Beneath the top plate of a lifting table, a skirt must hide the mechanism and hold the upper end of a dust bellows. The plate is 826 × 328 mm. The bellows' top flange lies 57 mm below the plate's underside, and its folds measure 806 × 310.

The flange's opening is 712 × 242, centred under the plate, and the table's supports pass through it. They end in a steel carrier, 810 × 316 and 15 thick, directly under the plate. Between its three cross arms, from 49 to 332 mm either side of the middle, the carrier is only 112 wide. Ten M4 screws hold the flange, at (±70, ±128.5), (±300, ±128.5) and (±363.5, 0). Four threaded bars, 200 × 30 × 6, will be welded inside the long sides, flush with the top and centred at x = ±189.5, to take screws from the plate. The bellows weighs 0.6 kg. Stands and hands may knock the sides. The air carries brake dust. Two go into each of 120 vehicles a year.

A shallow pan does both jobs: its walls are the skirt, and its floor is the bellows' flange seat. It is laser-cut from 2 mm DC01 and folded up on all four sides, so 240 a year need no press tool.

The outside matches the plate, 826 × 328, and the walls are 57 mm high, so the floor lands exactly on the bellows' flange. Since the bellows' folds are smaller than the pan, they stay protected beneath it.

The floor has one opening of 712 × 242. The rim that remains is 57 mm wide at the ends and 43 mm along the sides, which stiffens the walls against knocks and takes the ten 4.5 mm screw holes.

Small reliefs at the bottom corners let the four sides fold without tearing. Above them the corners close to a 0.2 mm seam. The four reliefs, each 4 mm square, lie outside the bellows' flange; left open, they let brake dust into the pan and on to the mechanism. So each relief, with the seam above it, is welded shut and ground flush before painting. DC01 folds to a 2 mm inner radius, is easy to weld to the bars, and is painted afterwards together with them.

The model, in CadQuery:

```python
"""Table rim. Folded pan under the table plate; the bellows is clamped to its floor.

The origin is the middle of the floor's underside, 57 below the plate's underside; Z points up."""

import cadquery as cq

TABLE, TABLE_T, TABLE_DEPTH, RIM_T = (826, 328), 15, 72, 2
NECK = (712, 242)
NECK_SCREW_X = (70, 300)
CLEAR = {3: 3.4, 4: 4.5, 5: 5.5, 6: 6.6, 8: 9, 10: 11, 12: 13.5}
ON_BASE = (True, True, False)


def both(values):
    return [side * v for side in (-1, 1) for v in values]


def welded_pan(length, width, height, t, r):
    """A tray folded from one sheet, with its corner reliefs and seams welded shut, ground flush outside."""
    bend = r + t
    along_x = (
        cq.Workplane("XY", origin=(0, 0, t))
        .box(length - 2 * bend, width - 2 * t, height, centered=ON_BASE)
        .edges("|X and <Z").fillet(r)
    )
    along_y = (
        cq.Workplane("XY", origin=(0, 0, t))
        .box(length - 2 * t, width - 2 * bend, height, centered=ON_BASE)
        .edges("|Y and <Z").fillet(r)
    )
    above_welds = cq.Workplane("XY", origin=(0, 0, bend)).box(
        length - 2 * t, width - 2 * t, height, centered=ON_BASE
    )
    return (
        cq.Workplane("XY")
        .box(length, width, height, centered=ON_BASE)
        .faces("<Z").edges().fillet(bend)
        .cut(along_x)
        .cut(along_y)
        .cut(above_welds)
    )


UPPER_CLAMP_X, UPPER_CLAMP_Y = NECK[0] / 2 + 7.5, NECK[1] / 2 + 7.5
UPPER_CLAMP_AT = [(x, UPPER_CLAMP_Y) for x in both(NECK_SCREW_X)] + [(UPPER_CLAMP_X, 0)]
NECK_SCREW_AT = [(side * x, side * y) for side in (1, -1) for x, y in UPPER_CLAMP_AT]

neck = cq.Workplane("XY").rect(*NECK).extrude(RIM_T).edges("|Z").fillet(3)
screws = cq.Workplane("XY").pushPoints(NECK_SCREW_AT).circle(CLEAR[4] / 2).extrude(RIM_T)

result = (
    welded_pan(*TABLE, TABLE_DEPTH - TABLE_T, RIM_T, RIM_T)      # the welds keep brake dust out of the pan
    .cut(neck)
    .cut(screws)
)
```
